The control panel of a static eliminator bar needs one coloured face, flush with its plastic case, that also keeps a display window and a light guide in their pockets. Along from the bar's middle, on a line 31.8 mm behind its emitter face, stand four light pipes of 2.7 x 1.5 mm at −113, −107.7, −102.4 and −95 mm that end at the surface, two 6.5 mm push keys at −83.5 and −72.5 mm, and a display at −55 mm that shows 18.5 x 6.5 mm through a 24 x 9 mm window; the light guide's flange is 23 x 9 mm, centred at −104 mm. The case is flat from −163 to 131 mm along and 21.3 to 37.4 mm back, less a label 22 to 26.2 mm back, right of a line that slants from 99 to 103.5 mm along; the face is wiped clean at 0 to 40 °C, and 10,000 are needed a year.

A thin adhesive film does all of this: it colours the panel and holds down what lies behind it. I use 0.2 mm polyester with 0.05 mm of adhesive behind it, 0.25 mm in all, so the case needs only a 0.25 mm recess to bring it flush.

The lamp openings are 3 x 1.8 mm and leave 0.15 mm round each pipe. The key holes are 6.8 mm, with the same gap. The display opening is 18.5 x 6.5 mm, so the film overlaps the window by 2.75 mm at its ends and 1.25 mm along its sides, which is what holds it.

Between the first three lamps the webs are only 2.3 mm wide, and the openings' corners have a 0.4 mm radius. That is too fine for a steel-rule die, so the film is laser cut.

The outline is 291 mm long and 14.8 mm high. At the right it narrows to 9.3 mm and passes the label with a 1.3 mm gap. Its corners are rounded to 0.8 mm, so no sharp tip lifts when the panel is wiped.

The model, in CadQuery:

```python
"""Panel film."""

import cadquery as cq

FILM_T = 0.25
FILM_R = 0.8
LAMP_R = 0.4
FILM = [(-154.5, 22), (96, 22), (102, 27.5), (129.5, 27.5), (129.5, 36.8), (-161.5, 36.8), (-161.5, 27)]
PANEL_Y = 31.8
LAMPS, LAMP = (-113, -107.7, -102.4, -95), (3, 1.8)
KEYS, KEY_HOLE = (-83.5, -72.5), 6.8
DISPLAY_X, DISPLAY_VIEW = -55, (18.5, 6.5)


def row(places, v=0):
    return cq.Workplane("XY").pushPoints([(u, v) for u in places])


def panel_openings():
    lamps = row(LAMPS, PANEL_Y).rect(*LAMP).extrude(FILM_T).edges("|Z").fillet(LAMP_R)
    keys = row(KEYS, PANEL_Y).circle(KEY_HOLE / 2).extrude(FILM_T)
    display = row([DISPLAY_X], PANEL_Y).rect(*DISPLAY_VIEW).extrude(FILM_T).edges("|Z").fillet(FILM_R)
    return lamps.union(keys).union(display)


film = (
    cq.Workplane("XY")
    .polyline(FILM)
    .close()
    .extrude(FILM_T)
    .edges("|Z")
    .fillet(FILM_R)
    .cut(panel_openings())
)

result = film
```
